The core of a ten-pole servo rotor is stacked from this sheet.
- Shaft seat: 16 diameter, with a slot 3 wide and 1.2 deep along it.
- Magnets: two rows of ten arcs, each spanning 32 degrees, 1.15 thick at the edges, with an inner radius of 13.84 that includes the glue. They need locating sideways.
- The second row must stand 3 degrees round from the first, against cogging.
- Torque: 3.81 N m peak, over a core 56 long. Speed 3,000 rpm.
- A ring at each end of the core has room for balance weights and vents; holes in the core may line up with it.
- High vacuum.
- 33,600 sheets a year.

The flux in a rotor core hardly changes, so a cheaper, thicker grade will do: M400-50A, 0.5 thick. The bore, holes and outline are stamped in one stroke of a compound die, so they run true to each other.

One sheet serves both rows. Its poles stand 1.5 degrees off the tab, so a pack that is turned over gives the 3 degree step without a second die.

The outside is 27.6. Ten ribs, 0.8 wide and 0.6 high, stand in the 4 degree gaps between magnets and locate them; they stay below the magnets' 1.15 edges. The bore is 16.04 for sliding and glue. A tab 2.94 wide drives through the shaft's slot: 3.81 N m at 7.45 mm is 511 N, or about 11 MPa over the core's length.

Ten 3.5 holes lie under the middles of the poles, where the core's flux divides and is weakest. They save mass and vent the core.

CAD program (build123d, mm):

```python
"""Rotor lamination. The poles stand half the row offset from the tab, so a pack that is turned over makes the second row."""

from build123d import *

POLES = 10
ROTOR_SHEET_T = 0.5
ROW_OFFSET = 3
BOND = 0.04
CORE_D, RIB_W, RIB_H = 27.6, 0.8, 0.6
CORE_HOLE_D, CORE_HOLE_R = 3.5, 10.8
TAB_W, TAB_H = 2.94, 1
CORE_SEAT_D = 16
POLE_ANGLES = [90 + ROW_OFFSET / 2 + k * 360 / POLES for k in range(POLES)]
GAP_ANGLES = [angle + 180 / POLES for angle in POLE_ANGLES]

bore = (CORE_SEAT_D + BOND) / 2
with BuildPart() as sheet:
    with BuildSketch():
        Circle(CORE_D / 2)
        with PolarLocations(CORE_D / 2, POLES, GAP_ANGLES[0]):
            Rectangle(2 * RIB_H, RIB_W)
        Circle(bore, mode=Mode.SUBTRACT)
        with Locations((0, bore)):
            Rectangle(TAB_W, 2 * TAB_H)
        with PolarLocations(CORE_HOLE_R, POLES, POLE_ANGLES[0]):
            Circle(CORE_HOLE_D / 2, mode=Mode.SUBTRACT)
    extrude(amount=ROTOR_SHEET_T)

result = sheet.part
```
